Job: the top of a mobile robot's cabinet frame, which passes the arm's loads into four corner posts. x is forward and y left from the cabinet's middle.

- Below: 30 mm square steel posts at (±283.5, ±241), steel rails between them along both sides, and 20 mm cross bars at x -80 and 200.
- Above: a 10 mm deck. Its M8 screws sit at x -235, 0 and 235, y ±211. Four threads in the deck, at (210, ±130) and (-110, ±111), need room below.
- The arm's pedestal stands on the deck at (60, 0), with four M10 x 40 screws on a 212 circle. They pass 30 mm of flange and deck first.
- A cable reel hangs below, on M5 screws at (123, 108) and (163, 108).
- Cables rise at (60, 0), (88, 146) and (-210, 0).
- End panels stand at x ±298.5. The doors reach in to y ±265.

The arm can tip its pedestal with 433 N m, the peak torque of its shoulder joint. Every kilogram counts. 60 a year.

The pedestal's screws have 10 mm left after flange and deck, so the head is 10 mm plate and the M10 threads run right through it. 433 N m across the 212 circle pulls a screw with 2.04 kN, about 35 MPa in an M10. The posts are steel, so S235 it is, welded on.

The plate is 596 x 512. It ends flush with the posts' sides and 0.5 short of the end panels. Solid, it would weigh 24 kg. Four windows take out about 8: one behind the rear cross bar, one ahead of the front bar and one on each side of the pedestal. They leave full plate over the bars and round the pedestal's threads, and two of them let cables through. The arm's harness has its own 100 mm hole.

Outline and windows are laser-cut. The threads are drilled in a jig after welding, because the welds would pull the pedestal's pattern out of place.

The part in build123d (millimetres):

```python
"""Frame head."""

from build123d import *

CLEAR = {3: 3.4, 4: 4.5, 5: 5.5, 6: 6.6, 8: 9, 10: 11}
SKIN = 1.5
DECK_Z = 690
DOOR_X = 300
TUBE = 30
FRAME_Y = 241
HEAD_T = 10
BAR_X = (-80, 200)
FRAME_X, FRAME_TOP = DOOR_X - SKIN - TUBE / 2, DECK_Z - HEAD_T
DECK_SCREWS = (-235, 0, 235)
TRAY_BASE_X = (190, 475)
ARM_X = 60
FLANGE_PCD = 212
FAIRLEAD_AT = (88, 146)
REEL_CORE = 103
REEL_Z = 585
REEL_SCREWS = (40, 38)
DOWN = (Align.CENTER, Align.CENTER, Align.MAX)
CUT = Mode.SUBTRACT
FLIP = Rot(180, 0, 0)


def block(x, y, z, mode=Mode.ADD, r=0, axis=Axis.Z):
    """A box between two values on each axis; r rounds its edges along the axis."""
    lo = [min(v) for v in (x, y, z)]
    box = Solid.make_box(*(max(v) - min(v) for v in (x, y, z)), Plane(lo))
    add(box.fillet(r, box.edges().filter_by(axis)) if r else box, mode=mode)


def both(size, middle=0):
    return middle - size / 2, middle + size / 2


def holes(places, d, depth):
    """Holes down the -z of each place."""
    with Locations(*places):
        Cylinder(d / 2, depth, align=DOWN, mode=CUT)


def circle(pcd, count, z, start=0, flip=False):
    return [Rot(0, 0, start + k * 360 / count) * Pos(pcd / 2, 0, z) * (FLIP if flip else Pos()) for k in range(count)]


def grid(xs, ys, z, flip=False):
    return [Pos(x, y, z) * (FLIP if flip else Pos()) for x in xs for y in ys]


def pair(v):
    return -v, v


def facing(way, *points):
    """Places at the points, with their z along the way."""
    return [Location(Plane(p, z_dir=way)) for p in points]


OUTER_CABLE = 7


def flange_screws(z):
    return [Pos(ARM_X, 0, 0) * p for p in circle(FLANGE_PCD, 4, z)]


FRAME_END, FRAME_SIDE = FRAME_X + TUBE / 2, FRAME_Y + TUBE / 2


def deck_screws(z):
    return grid(DECK_SCREWS, pair(FRAME_Y - 30), z)


REEL = Location(Plane((FAIRLEAD_AT[0] + (REEL_CORE + OUTER_CABLE) / 2, FAIRLEAD_AT[1], REEL_Z), x_dir=(1, 0, 0), z_dir=(0, -1, 0)))  # y of this frame is up


def reel_screws(z):
    """In the reel's frame, at the product's height z."""
    return facing((0, -1, 0), *[(x, z - REEL_Z, REEL_SCREWS[1]) for x in both(REEL_SCREWS[0])])


def tray_screws_on_deck(z):
    return grid((TRAY_BASE_X[0] + 20, TRAY_BASE_X[1] - 20), pair(130), z)


z = (FRAME_TOP, DECK_Z)
with BuildPart() as head:
    block(both(2 * FRAME_END - 1), both(2 * FRAME_SIDE), z, r=3)
    block((-262, BAR_X[0] - 22), both(380), z, CUT, r=20)
    for s in (-1, 1):
        block((-45, 165), (s * 126, s * 190), z, CUT, r=10)
    block((BAR_X[1] + 22, 268), both(380), z, CUT, r=15)
    holes([Pos(ARM_X, 0, DECK_Z)], 100, HEAD_T)
    holes(flange_screws(DECK_Z), 10, HEAD_T)
    holes(deck_screws(DECK_Z), 8, HEAD_T)
    holes([REEL * p for p in reel_screws(FRAME_TOP)], 5, HEAD_T)
    holes([p for p in tray_screws_on_deck(DECK_Z) if p.position.X < FRAME_END], CLEAR[8], HEAD_T)

result = head.part
```
